- Datum: lower ends of four bosses under a drone's belly, midway between the front two; x backward, z up, mm.
- The part houses a radio module and clamps it to these bosses, which stand at x = 0 and 38, 14 each side of the middle. They take ST2.2 x 9.5 screws, with at most 7 of thread inside.
- Module: board 48 x 54 x 1.2, top at z = 0, from x = -5 to 43; heat sink down to z = -12. It gives off up to 3 W.
- A flat lid above has its underside at z = 5.4. A lip 2 deep and 1.1 thick hangs from it into the part, 1.6 inside the part's outline all round. Its two lead openings, 11 x 5.8, lie at x = 0, 33 each side, and must open into the part.
- Room: x = -14 to 52, 45 each side, down to z = -25.
- Stones and spray from below.
- 6,000 a year.

The lead openings set the width: 80 mm encloses them. Behind the rear screws the box narrows to 66 mm. It is 57 mm long and 23.9 mm deep, moulded in PC-ABS with walls and floor of 1.5 mm.

Four hollow posts rise from the floor to the underside of the board, so the same screws clamp box, board and boss together. The heads sit deep in the posts under a 1.5 mm seat. After that seat and the 1.2 mm board, 6.8 mm of screw enters the boss, inside the 7 mm allowed.

The floor lies 5 mm below the heat sink and is closed. Six slots in it, 1.8 mm wide and 56 mm long, would let air reach the fins. They would also let spray in, straight towards a live radio, and the 2.2 mm bars between them would yield at about 6 N (8 x 55 MPa x 0.825 mm³ / 56 mm). The closed floor gives way under a stone's point only at about 190 N (2π x 55 MPa x 1.5² mm² / 4).

The air passes through the side walls instead. Each has five notches, 7 mm apart from middle to middle and centred on x = 19, from the rim down to the floor. They are 3.3 mm wide at the rim and 2.8 mm at the floor. Below the lid's lip they open about 620 mm², against the slots' 605 mm², and they face the ends of the fins, which run across. Water that drifts in runs out at their feet. The 4 mm strips of wall between them are free at the rim, where the lid's lip backs them against a knock from outside.

Walls and posts have 1° of draft, the notches 0.6°, and the whole box leaves the mould in one direction.

The part in CadQuery (millimetres):

```python
"""Radio box. The brief's datum lies at x = 28, y = 0, z = -47.5 here; the axes point the same ways."""

import cadquery as cq

DRAFT = 1
RIB_DRAFT = 0.6
CLEAR_D = 2.4
WELL_D = 4.8
WELL_FLOOR = 1.5
WALL = 1.6
KEEL_Z = -40.5
RADIO_BOSS_Z = -47.5
RADIO = [(19, -40), (66, -40), (66, -33), (76, -33), (76, 33), (66, 33), (66, 40), (19, 40)]
RADIO_Z = -66
RADIO_SCREWS = [(x, y) for x in (28, 66) for y in (-14, 14)]


def posts(d, z0, z1, angle=RIB_DRAFT):
    """Round bosses or core pins at the screws, d across at z0 and narrowing toward z1."""
    return (
        cq.Workplane("XY", origin=(0, 0, z0))
        .pushPoints(RADIO_SCREWS)
        .circle(d / 2)
        .extrude(z1 - z0, taper=angle)
    )


def radio_plan(z, inset=0):
    wire = cq.Wire.makePolygon([cq.Vector(x, y, z) for x, y in RADIO], close=True)
    wire = wire.fillet2D(3, wire.Vertices())
    plan = cq.Workplane("XY", origin=(0, 0, z)).newObject([wire]).toPending()
    return plan.offset2D(-inset) if inset else plan


def radio_room():
    top = KEEL_Z - WALL
    depth = RADIO_Z + 1.5 - top
    room = radio_plan(top, 1.5).extrude(depth, taper=DRAFT)
    # cooling notches in both side walls
    notches = (
        cq.Workplane("XY", origin=(0, 0, top))
        .pushPoints([(x, 0) for x in range(33, 62, 7)])
        .rect(3.3, 82)
        .extrude(depth, taper=RIB_DRAFT)
    )
    return (
        room.union(notches)
        .cut(posts(WELL_D + 3, RADIO_Z, RADIO_BOSS_Z - 1.2, DRAFT))
        .union(posts(CLEAR_D, RADIO_BOSS_Z - 1.2, RADIO_BOSS_Z - 4, 0))
    )


box = (
    radio_plan(KEEL_Z - WALL)
    .extrude(RADIO_Z - (KEEL_Z - WALL), taper=DRAFT)
    .faces("<Z")
    .edges()
    .fillet(1.5)
    .cut(radio_room())
    .cut(posts(WELL_D + 0.6, RADIO_Z, RADIO_BOSS_Z - 1.2 - WELL_FLOOR, DRAFT))
)

result = box
```
